Design the seat between a console's small mast and its steel foot.

Take the centre of the foot's top as datum. That top is 2 mm sheet, 51.6 mm wide, bent down at front and rear, with a 24 mm hole in the middle. A 2 mm cheek closes each side, its upper edge 0.5 mm lower. Over cheeks and rounded bends the top measures 56 mm wide and 64 mm deep. The mast is a 35 mm square steel tube, standing centrally. A 5 mm lamp lead runs down through both. A rubber bush protects it: 24 mm outside and 8 mm long, pushed up from below until its collar meets the sheet.

The mast carries a teach pendant. Reckon with a 200 N shove, 174 mm above the seat, from any side. Quantity: 150 a year.

The shove makes 200 × 0.174 = 35 N m at the mast's root, or about 1 kN on opposite walls of a 35 mm tube. On 2 mm sheet alone that would work the top like a drum. A thicker plate spreads it toward the foot's edges.

I make it 50 × 58 × 6 mm from S235, laser-cut. It covers the flat part of the foot's top to within 1 mm and leaves 3 mm to the outline on each side for a weld. At the left and right the sheet ends 0.8 mm beyond the plate, so there the weld must reach across the seam and take in the cheek's edge. Round the mast it leaves 7.5 mm at the sides and 11.5 mm front and rear, enough for a fillet weld all round.

The 24 mm hole continues the one below. Together, 6 mm of plate and 2 mm of sheet match the 8 mm bush, so no bare edge touches the lead.

The part in CadQuery (millimetres):

```python
"""Mast collar."""

import cadquery as cq

COLUMN_HOLE = 24
MAST_COLLAR = (50, 58, 6)

result = (
    cq.Workplane("XY")
    .box(*MAST_COLLAR, centered=(True, True, False))
    .edges("|Z")
    .fillet(3)
    .faces(">Z")
    .workplane(origin=(0, 0, MAST_COLLAR[2]))
    .hole(COLUMN_HOLE)
)
```
